A toy robot's arm folds back through 90° on two level bars, and this is the upper one, joining a fixed upright 3 mm steel pin in the chest to another in the arm, 66 mm away. Taking heights from the seat round the chest pin, a cap steadies the top of that pin from 14.7 mm upward, the arm's shelves leave 8.5 to 14.7 mm free at the outer pin, and the lower bar passes beneath, up to 5.6 mm; when folded, the bar lies alongside a 6.8 mm spring whose axis is 7 mm to one side of the chest pin. The child may lift the toy by the arm, 9 N at the outer pin, and 200,000 bars are made yearly.

The lower bar must pass underneath, so this one lies 8.8 to 14.4 mm above the seat, with 0.3 mm to the shelves and the cap. Width is limited by the spring: at 5.4 mm the folded bar clears it by 7 − 2.7 − 3.4 = 0.9 mm.

Lifting the toy by its arm bends the bar most beside the chest. At the edge of the inner eye that is 9 × 62 = 560 N mm on a section of 5.4 x 5.6 mm, about 20 MPa. Acetal takes this with a good margin, and it slides on the steel pins without grease.

An eye 5.6 mm high would let the arm droop on its pin, so the inner eye continues down as a sleeve to the seat. It holds the bar at its height and spreads the tilting load over 14.4 mm of pin. Both bores are 3.15 mm, the sleeve's widening slightly downward for draft. Bar and eyes draw along the pins, so no slide is needed, and one mould serves both sides.

The model, in build123d:

```python
"""Front bar. The seat round the chest pin lies at z = 240.7; the pin's axis is x = y = 0."""

import math
from build123d import *

DRAFT = 1.0
PIN_SLIP = 3.15  # a hole that turns on a 3 mm pin
BAR_L = 66.0


def spot(axis, u, v, h):
    """The point at h along an axis; (u, v) are the other two coordinates in x, y, z order."""
    return Vector({"x": (h, u, v), "y": (u, h, v), "z": (u, v, h)}[axis])


def polar(centre, radius, angle):
    return (centre[0] + radius * math.cos(math.radians(angle)), centre[1] + radius * math.sin(math.radians(angle)))


def heading(a, b):
    return math.degrees(math.atan2(b[1] - a[1], b[0] - a[0]))


def lean(length, draft=DRAFT):
    return abs(length) * math.tan(math.radians(draft))


def rect(u0, u1, v0, v1):
    return [(u0, v0), (u1, v0), (u1, v1), (u0, v1)]


def inset(points, by, closed=True):
    """A polygon moved inward; an open line moved to its right."""
    count = len(points)
    turn = 1 if closed and sum(a[0] * b[1] - b[0] * a[1] for a, b in zip(points, points[1:] + points[:1])) > 0 else -1
    normals = [polar((0, 0), 1, heading(points[i], points[(i + 1) % count]) + 90 * turn) for i in range(count)]
    out = []
    for i, (u, v) in enumerate(points):
        m = normals[i - 1] if closed or i else normals[0]
        n = normals[i] if closed or i < count - 1 else normals[i - 1]
        k = by / (1 + m[0] * n[0] + m[1] * n[1])
        out.append((u + k * (m[0] + n[0]), v + k * (m[1] + n[1])))
    return out


def closed_by(faces):
    solid = Solid(Shell(faces))
    return solid if solid.volume > 0 else Solid(solid.wrapped.Reversed())


def facets(loops):
    return closed_by([Face(Wire.make_polygon(loop)) for loop in loops])


def prism(axis, outline, a, b, draft=DRAFT, grow=0.0):
    """An outline drawn at a and extruded to b, leaning in by the draft."""
    low = [spot(axis, *p, a) for p in inset(outline, -grow)]
    high = [spot(axis, *p, b) for p in inset(outline, lean(b - a, draft) - grow)]
    return facets([low, high, *([low[i - 1], low[i], high[i], high[i - 1]] for i in range(len(low)))])


def peg(axis, at, d, a, b, draft=DRAFT):
    """A round boss or hole, d across at a, tapering toward b."""
    plane = Plane(spot(axis, *at, a), x_dir=spot(axis, 1, 0, 0), z_dir=spot(axis, 0, 0, b - a))
    if not draft:
        return Solid.make_cylinder(d / 2, abs(b - a), plane)
    return Solid.make_cone(d / 2, d / 2 - lean(b - a, draft), abs(b - a), plane)


def bore(axis, at, d, a, b):
    return peg(axis, at, d, a, b, 0)


def rib(axis, u0, u1, v0, v1, a, b):
    return prism(axis, rect(u0, u1, v0, v1), a, b, 0.6)


DECK_Z = (238.5, 240.5)
LOW_BAR_Z, HIGH_BAR_Z, BAR_W, BAR_EYE_R = (240.7, 246.3), (249.5, 255.1), 5.4, 3.6


def arm_bar(low, top):
    """Along x from its inner pin."""
    with BuildPart() as bar:
        add(rib("z", 0, BAR_L, -BAR_W / 2, BAR_W / 2, low, top))
        add([peg("z", (x, 0), 2 * BAR_EYE_R, low, top) for x in (0, BAR_L)])
        add([bore("z", (x, 0), PIN_SLIP, low, top) for x in (0, BAR_L)], mode=Mode.SUBTRACT)
    return bar.part


with BuildPart() as bar:
    add([arm_bar(*HIGH_BAR_Z), peg("z", (0, 0), 2 * BAR_EYE_R, HIGH_BAR_Z[0], LOW_BAR_Z[0])])
    add(peg("z", (0, 0), PIN_SLIP, HIGH_BAR_Z[0], DECK_Z[1], -0.6), mode=Mode.SUBTRACT)

result = bar.part
```
